The front wiping blade of a scrubber's squeegee needs a curved backing. The blade is rubber, 3 mm thick and 66 mm high with its lower edge on the floor. Its rear face follows a radius of 294 mm about a point on the squeegee's centreline, and it reaches 100° either side of straight back.

A thin strap clamps the blade from the front with five M5 thumb screws. They stand 50 mm above the floor, at 0, ±48 and ±96°, and cleaners undo them by hand without reaching behind. Above, a flat steel plate with its underside at 68 mm carries the backing by welds. On the middle line a suction port starts 299 mm from the same centre and must stay clear. Drag pushes the blade rearward; the place is always wet. 400 a year.

Drag bends the blade back, so it needs a continuous wall behind it. I cut a straight strip from 5 mm S235 by laser, roll it to the arc and weld its upper edge under the plate, then coat it.

Its inner face has the 294 mm radius of the blade. At 5 mm thick it ends at 299, right at the edge of the suction port, and it gives the M5 screws one diameter of thread. The five holes are tapped, so nobody has to hold a nut behind. Paint would jam these threads, so they are plugged while the strip is coated. That leaves bare steel, which would rust in the wet until no hand could turn the screws, so they go in with waterproof grease, renewed each time the blade is changed.

The strip is 42 mm high, from the plate down to 26 mm above the floor. The lowest 26 mm of rubber stays free to bend and wipe. It runs to 99° on each side, 1° short of the blade, so that rubber and not steel is the first thing to touch at the ends.

The model, in CadQuery:

```python
"""Front rail. z runs up from the floor and y to the rear; the centre of the arc lies at y = -14."""

import math
import cadquery as cq

PLATE_LOW = 68
TIP_ANGLE = 103
RAIL_LOW = 26
RAIL_T = 5
BLADE_T = 3
STRAP_T = 1.5
FRONT_RAIL = 294
FRONT_SHIFT = -14
FRONT_CLAMPS = range(-96, 97, 48)
CLAMP_Z = 50


def sin(degrees):
    return math.sin(math.radians(degrees))


def cos(degrees):
    return math.cos(math.radians(degrees))


def polar(r, degrees):
    """A place r from the origin, turned from the rear toward the left."""
    return r * sin(degrees), r * cos(degrees)


def arc_band(r0, r1, half_angle, y, low, top):
    """A piece of a ring, centred on the rear."""
    return (
        cq.Workplane("XY", origin=(0, y, low))
        .moveTo(*polar(r0, -half_angle))
        .threePointArc(polar(r0, 0), polar(r0, half_angle))
        .lineTo(*polar(r1, half_angle))
        .threePointArc(polar(r1, 0), polar(r1, -half_angle))
        .close()
        .extrude(top - low)
    )


def radial(r, angle, z, y=0):
    """A workplane at r from the centre of the arc, facing outward."""
    x1, y1 = polar(1, angle)
    return cq.Workplane(cq.Plane((r * x1, r * y1 + y, z), (0, 0, 1), (x1, y1, 0)))


CLAMP_STACK = RAIL_T + BLADE_T + STRAP_T


def bowed(r, t, low, top, half_angle, y, d, clamps):
    body = arc_band(r, r + t, half_angle, y, low, top)
    for angle in clamps:
        screw = radial(r + t - CLAMP_STACK, angle, CLAMP_Z, y)
        body = body.cut(screw.circle(d / 2).extrude(CLAMP_STACK + 2))
    return body


def make_front_rail():
    """Its threads are plugged while it is coated; the screws go in with waterproof grease, renewed at each change of blade."""
    return bowed(FRONT_RAIL, RAIL_T, RAIL_LOW, PLATE_LOW, TIP_ANGLE - 4, FRONT_SHIFT, 5, FRONT_CLAMPS)


result = make_front_rail()
```
